This is the door through which a robot's 3.9 kg battery is changed, so it comes off and goes on many times in the robot's life. It closes a 108 mm wide opening between two skin panels that end 276 mm above the floor; frame plates behind it offer M4 threads at 115 mm height (34 mm to each side of the middle) and at 267 mm (in the middle and 38 mm to each side). The battery's rear face stands 6 mm inside the panels' outer face and, through a foam pad stuck to the door, pushes with less than 10 N. Below, a castor whose top is at 104 mm swings out past the skin; 50 doors a year, wiped with disinfectant.

The push is small, so stiffness against handling decides: 2 mm 5052 aluminium, which won't crack round its screws after many changes as a brittle plastic might. It is laser-cut, tumbled to take off the edges, and powder-coated.

The door is 118 mm wide and laps each panel by 5 mm, so the whole 108 mm stays free for the battery once it is off. It ends level with the panels at 276 mm. Its lower edge is at 106 mm, 2 mm above the castor's top, so the castor swings beneath it.

Five 4.5 mm holes match the plates' threads, two below and three above. Hinges and a latch would make changes quicker, but would stand proud of a surface that has to be wiped. The inner face stays flat for the foam pad.

The model, in CadQuery:

```python
"""Rear skirt strip: y runs up from its lower edge, which is 106 mm above the floor, and z outward from its inner face."""

import cadquery as cq

CLEAR = {3: 3.4, 4: 4.5, 5: 5.5, 6: 6.6, 8: 9.0}
PLATE = 8
BASE_Z, DECK_Z = 111, 263
SHEET = 2
SIDE_W = 118
SKIRT = (70, 276)
DOOR, DOOR_W = (106, SKIRT[1]), SIDE_W  # the rear skirt strip is the battery's door; the castor swings under it
STRIP_SCREWS = {BASE_Z: (-34, 34), DECK_Z: (-38, 0, 38)}

span = DOOR
width = DOOR_W
screws = [(x, z + PLATE / 2 - span[0]) for z in STRIP_SCREWS for x in STRIP_SCREWS[z]]

result = (
    cq.Workplane("XY")
    .box(width, span[1] - span[0], SHEET, centered=(True, False, False))
    .edges("|Z")
    .fillet(1)
    .faces(">Z")
    .workplane(origin=(0, 0, 0))
    .pushPoints(screws)
    .hole(CLEAR[4])
)
```
